- Job: short column between the lower and upper frame members at the front of a rover's welded body.
- Datum: top face of the lower member at 0; the underside of the upper member is at 315 mm.
- Both members are 40 mm wide, with corners rounded to 5 mm on the lower and 4 mm on the upper, and flat covers lie across their faces. Nothing may stand out past those faces.
- The column is welded all round at both ends, so its inside is closed off.
- At the outer two columns the lower member runs rearward. Its front end stops 3 mm behind the column's front face, to leave room for a plastic plug. The upper member stops 1.5 mm inside the column's outer face.
- The outer two also carry a 40 mm side rail, welded to their rear face from 128 to 168 mm above the datum. It has holes of its own to the dry inside.
- Load: 1.5 kN along it, in tension when the rover is hoisted.
- Mud and rain outside the covers, dry inside.
- Four to a rover, 100 a year.

The load is small, so the joint and the covers settle the section. A 40 mm square tube stands flush with both members and gives the covers one flat plane. The lightest wall that I want to weld to the frame here is 2 mm. It leaves about 290 mm² of steel, so 1.5 kN makes only 5 MPa.

S235 tube is sawn square to 315 mm. It needs no end plates or coping: two of its walls meet the neighbours' flats, and two stand over their rounded corners, where the weld fills the groove and is ground flush for the covers.

At the outer two, the front wall alone would miss the lower member. That ends 3 mm back and the wall is 2 mm thick, so a 1 mm gap would be left and the seam couldn't close all round. I therefore ask the lower member's designer for a 40 x 40 x 3 mm steel plate on its front end, in place of the plastic plug. It is welded on and ground flush before these two columns are welded, and their front wall stands on its edge. The lower member is still drawn with the plug; until it has the plate, the gap stays and these two can't be welded all round.

The welds would seal the tube, and hot air would then blow through the last bit of the seam. One 5 mm hole at mid-length lets it out. It is in one wall only, so the welder can turn it to the dry inside of the body. On the outer two it faces rearward into the side rail, and breathes through that rail's holes. The column is powder coated together with the frame.

The part in build123d (millimetres):

```python
"""Front upright, drawn lying along x about its middle: the lower member's top face is at x = -157.5, and TOP is a side wall once the column stands."""

from build123d import *

RIVET_NUT = {5: (7, 10, 1, 12, 5.5), 6: (9, 13, 1.5, 14, 6.5)}  # blind rivet nuts: hole, head, its height, shank, thread
PROUD = RIVET_NUT[5][2]  # a cover lies on the rivet nuts' heads, this far off the frame
TUBE, TUBE_WALL, TUBE_BORE_R = 40, 3, 2
LIGHT_WALL = 2  # of the upper frame, which carries covers and payload; the lower frame and the rear uprights take the running gear
FRAME_BOTTOM, DECK = 437, 833
FRAME_TOP = DECK - PROUD
UPRIGHT = FRAME_TOP - FRAME_BOTTOM - 2 * TUBE
UP = (Align.CENTER, Align.CENTER, Align.MIN)


def drill(d, points, along, depth, pointed=False):
    """Holes from these points on the face of the part at hand; a blind one may end in the drill's point."""
    with Locations(*[Plane(p, z_dir=along) for p in points]):
        Cylinder(d / 2, depth, align=UP, mode=Mode.SUBTRACT)
        if pointed:
            with Locations((0, 0, depth)):
                Cone(d / 2, 0, 0.3 * d, align=UP, mode=Mode.SUBTRACT)


def square_tube(length, wall=TUBE_WALL, side=TUBE):
    """Along x, about its middle."""
    with BuildSketch(Plane.YZ) as section:
        RectangleRounded(side, side, wall + TUBE_BORE_R)
        RectangleRounded(side - 2 * wall, side - 2 * wall, TUBE_BORE_R, mode=Mode.SUBTRACT)
    extrude(section.sketch, length / 2, both=True)


def wall_holes(d, spots, face):
    """Holes in one wall of a frame tube: face is that wall's (y, z) direction, a spot is x and the offset across."""
    y, z = face
    drill(d, [(x, y * TUBE / 2 + abs(z) * off, z * TUBE / 2 + abs(y) * off) for x, off in spots], (0, -y, -z), TUBE_WALL + 1)


TOP = (0, 1)

with BuildPart() as upright:
    square_tube(UPRIGHT, LIGHT_WALL)
    wall_holes(5, [(0, 0)], TOP)  # vent

result = upright.part
```
